- Three of these space a fixed plate from the magnet yoke of a motor's holding brake, and keep the armature between them from turning.
- Datum: the yoke's pole face. The posts stand at radius 30.5 mm, 120° apart.
- Yoke: at each post a 5 mm seat, 3 mm deep, with an M3 thread beyond it.
- Between yoke and plate lie a 4 mm armature and a 5 mm friction ring, 54 mm across, with 0.2 mm of free travel.
- The armature slides on the posts with open notches 6.7 mm wide.
- An M3 screw comes through the plate at each post.
- Up to 3.6 N m passes into the posts, half from the armature and half from the plate.
- 60,000 a year; dry, up to about 100 °C.

The brake's travel is what remains of the post's length, so that length must be exact: 4 + 5 + 0.2 = 9.2 mm from shoulder to end. The part is turned from free-cutting steel and its end is faced from the shoulder. Posts are then sorted by length to suit the measured armature and ring.

A pilot, 4.9 mm across and 2.5 mm long, stands in the yoke's seat. It stops 0.5 mm above the seat's floor, so that only the shoulder sets the height. The pilot's root has a groove 0.2 mm deep and 0.5 mm wide, with corners of 0.1 mm radius. Without it, a tool with a 0.2 mm nose leaves a radius that rides on the seat's edge and lifts the post by about 0.07 mm, a third of the brake's travel. The body is 6.5 mm across, which gives the notches 0.2 mm of play and clears the friction ring by 0.25 mm.

A 3.3 mm bore lets the M3 screw pass. Each post takes about 20 N from the armature and 20 N from the plate. In the groove, the thinnest section, that bends it to about 36 MPa, which is little for this steel.

The model, in OpenSCAD:

```openscad
// Brake post. Its pilot stands in the yoke and its shoulder on the pole face, so that its length alone sets the gap.
//
// z = 0 is the end on the fixed plate, and z runs toward the yoke, whose pole face is at z = 9.2.

$fn = 96;

EDGE_BREAK = 0.3;
BRAKE_GAP = 0.2;
FIXED_Z = 92;
FIXED_T = 3;
ARMATURE_T = 4;
LINING_T = 5;
POST_D = 6.5;
POST_BORE = 3.3;
POST_PILOT_D = 4.9;
POST_PILOT_L = 2.5;
// at the pilot's root, so that no tool radius rides on the seat's edge
POST_GROOVE_DEPTH = 0.2;
POST_GROOVE_W = 0.5;
POST_GROOVE_R = 0.1;
LINING_Z = FIXED_Z + FIXED_T;
ARMATURE_Z = LINING_Z + LINING_T;
YOKE_Z = ARMATURE_Z + ARMATURE_T + BRAKE_GAP;
POST_L = YOKE_Z - LINING_Z;

r = POST_D / 2;
pilot = POST_PILOT_D / 2;
bore = POST_BORE / 2;
end = POST_L + POST_PILOT_L;
c = EDGE_BREAK;
groove = pilot - POST_GROOVE_DEPTH;
groove_end = POST_L + POST_GROOVE_W;

// Half a section to revolve about z: corners (r, z), with the groove's inner corners rounded.
module profile() {
    offset(r = -POST_GROOVE_R) offset(delta = POST_GROOVE_R)
        polygon([
            [bore, 0],
            [r - c, 0],
            [r, c],
            [r, POST_L],
            [groove, POST_L],
            [groove, groove_end],
            [pilot, groove_end],
            [pilot, end - c],
            [pilot - c, end],
            [bore, end]
        ]);
}

module post() {
    rotate_extrude() profile();
}

post();
```
